Inside a robot's foot, the supply cable ends in an M23 socket that needs something to stand on. Design that support.

Datum is the plate that it stands on and the socket's seating face, which is upright. The socket's axis is 18 mm above the plate. Its body is 20 mm across and reaches 12 mm behind the seating face, and its 28 mm square flange has four M3 screws at 22.6 mm pitch both ways. The plate has two M3 threads, 20 mm behind the seating face and 14 mm to each side of the axis.

The seating face is 44 mm from the foot's centre and looks toward it. The foot's inside wall is 90 mm from the centre. A clamp takes the cable's pull, so the support only feels a hand tightening the plug's nut. Dry, indoor. 400 a year.

An upright face over a flat foot is simply a length of angle, so I saw 40 mm off a 40 × 40 × 3 extrusion in 6063. Nothing needs bending, and the corner is square as bought.

The upright leg has a 20.5 mm hole for the socket's body and four M3 threads tapped in the wall, so no nuts are needed behind it. Three millimetres gives six turns, enough for a joint that only a hand loads.

The foot leg runs back from the socket. Its two 3.4 mm holes lie 20 mm behind the seating face, 8 mm past the end of the socket's body, so a driver reaches the screws from above. The rear corners come 86 mm from the foot's centre, inside the 90 mm wall. Holes are drilled and tapped in a jig, and tumbling takes the burrs off.

CAD program (CadQuery, mm):

```python
"""Connector bracket. It stands on the foot plate at z = 0; the socket seats at x = 0 and faces -X, toward the foot's centre."""

import cadquery as cq

CLEARANCE = {2.5: 2.9, 3: 3.4, 4: 4.5, 5: 5.5, 6: 6.6, 8: 9, 10: 11}
BRACKET_LEG, BRACKET_WALL, BRACKET_WIDTH, BRACKET_PITCH = 40, 3, 40, 28  # a length of angle
CONNECTOR_Z = 18
CONNECTOR_BODY = 20
CONNECTOR_PITCH = 22.6
CONNECTOR_SCREW = (3, 6)

d = CONNECTOR_SCREW[0]

bracket = (
    cq.Workplane("XZ")
    .polyline([
        (0, 0),
        (BRACKET_LEG, 0),
        (BRACKET_LEG, BRACKET_WALL),
        (BRACKET_WALL, BRACKET_WALL),
        (BRACKET_WALL, BRACKET_LEG),
        (0, BRACKET_LEG),
    ])
    .close()
    .extrude(BRACKET_WIDTH / 2, both=True)
)

# connector's hole and connector threads
socket = (
    cq.Workplane("YZ", origin=(0, 0, CONNECTOR_Z))
    .circle((CONNECTOR_BODY + 0.5) / 2)
    .rarray(CONNECTOR_PITCH, CONNECTOR_PITCH, 2, 2)
    .circle(d / 2)
    .extrude(BRACKET_WALL)
)

# screw holes
screws = (
    cq.Workplane("XY", origin=(BRACKET_LEG / 2, 0, 0))
    .pushPoints([(0, side * BRACKET_PITCH / 2) for side in (1, -1)])
    .circle(CLEARANCE[d] / 2)
    .extrude(BRACKET_WALL)
)

result = bracket.cut(socket).cut(screws)
```
